- Job: the smooth cutting blade of curved thinning shears. It shears hair held on a comb blade's tooth tips.
- Datum: pivot axis Z; the blades meet on Z 0; points toward −Y; this blade lies on −Z.
- Curve shared with the comb: radius 235 mm toward −Z, starting at Y −8, 87 mm of arc.
- Comb at start, middle and end of the curve: tips at X −6, −5.8, −1.4; slot bottoms at X 3.5, 3.2, 2.1. The tips have V notches 0.2 mm deep. The comb is set to press on this edge; as drawn, the two edges overlap by 0.03 mm at the point. Shut, the edge must pass the tips by 1 mm and stay 1 mm short of the bottoms.
- Pivot: 3.97 mm journal; 8 mm washer seated at Z −1.5, with a 9 mm screw head under it.
- Handle butt: Y 22, centred on X 3.5, 6 mm wide, Z 0 to −2.9.
- Load: 23 N at the far tooth, 194 N at the nearest.
- Wet hair, disinfectant; six months between sharpenings; low cost.
- 4,000 a year.

The edge has to land between two lines, the comb's tips and its slot bottoms. I run it from X 2.3 through 1.5 to 0.4, which passes the tips by at least 1.8 mm and clears the bottoms by at least 1.2 mm.

The material is 420 stainless plate, laser-cut, rolled to the 235 mm radius and hardened, then ground and honed with the handle on. It resists the wet and costs less than higher-carbon blade steels, which would stay sharp longer.

The edge is bevelled at 45 degrees. Behind it the inner face is hollowed by 0.12 mm between 0.7 mm lands, so along the curve only narrow strips rub and need honing. Thickness falls from 2.9 mm at the tang to 1.3 mm at the point.

The 4 mm bore gives the journal 0.03 mm of play. A 9.2 mm counterbore takes the washer and most of the screw head, and leaves a 1.5 mm floor. Its 0.5 mm corner radius leaves 8.2 mm flat for the washer.

The model, in FreeCAD:

```python
"""Plain blade, placed on the brief's datum. Its own X sizes are drawn from outside, so their signs are reversed; those in COMB are not."""

from math import degrees, radians, tan
import FreeCAD as App
import Part
from FreeCAD import Vector

THICK, TANG_HALF, BACK_R = 2.9, 6, 1
HEEL, BLADE_L, CURVE_R = 8, 87, 235
POINT_R, POINT_TRIM, CORNER_R, CORNER_OUT = 9, 0.2, 1.5, 0.35
CURVE = degrees(BLADE_L / CURVE_R)
CHEEK, RIDE_END = 2, 12  # the tang is parallel this far before and behind the pivot
WELD_Y, WELD_X, WELD_W = 22, -3.5, 6  # butt joint to the handle
COMB = {"edge": (-TANG_HALF, -5.8, -1.4)}
PLAIN = {"edge": (-2.3, -1.5, -0.4), "back": (TANG_HALF, 7.3, 4.1), "thick": (THICK, 2.4, 1.3),
         "floor": 1.5}  # under the counterbore
BITE = 0.03
EDGE_ANGLE, BEVEL_H = 45, 0.6
RIDE_LINE, HOLLOW = 0.7, 0.12  # lands and hollow of the inner faces
NOTCH = 0.2
RECESS_D = 9.2
RECESS_R = 0.5
BORE_D = 4


def size(three, t):
    """A size at the fraction t of the blade, on a fair curve through its three values."""
    heel, middle, point = three
    return heel * (1 - t) * (1 - 2 * t) + 4 * middle * t * (1 - t) + point * t * (2 * t - 1)


def station(t):
    """The place on the curve at the fraction t of the blade, Z square to the inner face."""
    return (App.Placement(Vector(0, -HEEL, -CURVE_R), App.Rotation())
            * App.Placement(Vector(0, 0, 0), App.Rotation(Vector(1, 0, 0), CURVE * t))
            * App.Placement(Vector(0, 0, CURVE_R), App.Rotation()))


def twist(t):
    """How far each inner face stands out at its edge and falls away at its back, so that the edges touch wherever they cross."""
    apart = ((size(COMB["edge"], t) + NOTCH) ** 2 - size(PLAIN["edge"], t) ** 2) / (2 * (HEEL + BLADE_L * t))
    return (apart * tan(radians(CURVE * t)) + BITE * t) / 2


def line(start, end):
    """A straight edge."""
    return Part.LineSegment(start, end).toShape()


def tangent_arc(before, start, end):
    """An arc from start to end that carries on the line from before to start."""
    along = (start - before).normalize()
    chord = end - start
    length = chord.Length
    toward = chord * (1 / length)
    middle = start + (along + toward) * (length / (2 * (1 + along.dot(toward))))
    return Part.Arc(start, middle, end).toShape()


def blade_section(t):
    """Across a blade: bevelled edge, hollow inner face between two lands, round back, crowned face."""
    edge, back, thick = (size(PLAIN[key], t) for key in ("edge", "back", "thick"))
    out = twist(t)
    place = station(t)

    def across(x, y):
        return place.multVec(Vector(-x, 0, -y))

    bevel = across(edge + BEVEL_H / tan(radians(EDGE_ANGLE)), BEVEL_H - out)
    tip = across(edge, -out)
    edge_land = across(edge + RIDE_LINE, -out)
    hollow = across((edge + back) / 2, HOLLOW)
    back_land = across(back - RIDE_LINE, out)
    back_in = across(back, out)
    round_start = across(back, thick - BACK_R)
    round_end = across(back - BACK_R, thick)
    return Part.Wire([
        line(bevel, tip),
        line(tip, edge_land),
        Part.Arc(edge_land, hollow, back_land).toShape(),
        line(back_land, back_in),
        line(back_in, round_start),
        tangent_arc(back_in, round_start, round_end),
        tangent_arc(across(back, thick), round_end, bevel),
    ])


def point_outline():
    """The blunt end; its round corner runs out through the back."""
    half = PLAIN["back"][2] + CORNER_OUT
    disc = Part.makeCylinder(POINT_R, 2 * THICK, Vector(0, POINT_R + POINT_TRIM, -THICK))
    outline = disc.common(
        Part.makeBox(2 * half, POINT_R, 2 * THICK, Vector(-half, -POINT_R / 2, -THICK))
    )
    upright = [e for e in outline.Edges if e.BoundBox.ZLength > THICK]
    corners = sorted(upright, key=lambda e: e.CenterOfMass.y)[:2]
    return outline.makeFillet(CORNER_R, corners)


def outside(x, y):
    """A point of the inner plane, drawn from outside."""
    return Vector(-x, y, 0)


# A flat, counterbored tang and the curved blade in front of it
corners = [
    outside(WELD_X - WELD_W / 2, WELD_Y),
    outside(WELD_X + WELD_W / 2, WELD_Y),
    outside(TANG_HALF, RIDE_END),
    outside(TANG_HALF, -HEEL),
    outside(PLAIN["edge"][0], -HEEL),
    outside(-TANG_HALF, -CHEEK),
    outside(-TANG_HALF, RIDE_END),
]
sides = [line(a, b) for a, b in zip(corners, corners[1:])]
sides.append(tangent_arc(corners[-2], corners[-1], corners[0]))
tang = Part.Face(Part.Wire(sides)).extrude(Vector(0, 0, -THICK))

shoulder = Vector(-TANG_HALF, RIDE_END, -THICK / 2)
tang = tang.makeFillet(
    2 * BACK_R,
    [min(tang.Edges, key=lambda e: e.CenterOfMass.distanceToPoint(shoulder))],
)
tang = tang.makeFillet(
    BACK_R,
    [e for e in tang.Edges
     if e.BoundBox.ZMax < -THICK + 0.01 and e.BoundBox.YLength > 0.01],
)

blade = Part.makeLoft([blade_section(k / 6) for k in range(7)], True, False, False, 8)

trim = Part.makeBox(
    2 * POINT_R, 3 * CORNER_R, 2 * THICK, Vector(-POINT_R, -1.5 * CORNER_R, -THICK)
).cut(point_outline())
trim.Placement = station(1)

recess = Part.makeCylinder(
    RECESS_D / 2, THICK, Vector(0, 0, -PLAIN["floor"]), Vector(0, 0, -1)
)
recess = recess.makeFillet(
    RECESS_R,
    [e for e in recess.Edges if e.BoundBox.ZMin > -PLAIN["floor"] - 0.01],
)

bore = Part.makeCylinder(BORE_D / 2, 2 * THICK, Vector(0, 0, -THICK))

result = tang.fuse(blade).cut(trim).cut(recess).cut(bore)
Part.show(result)
```
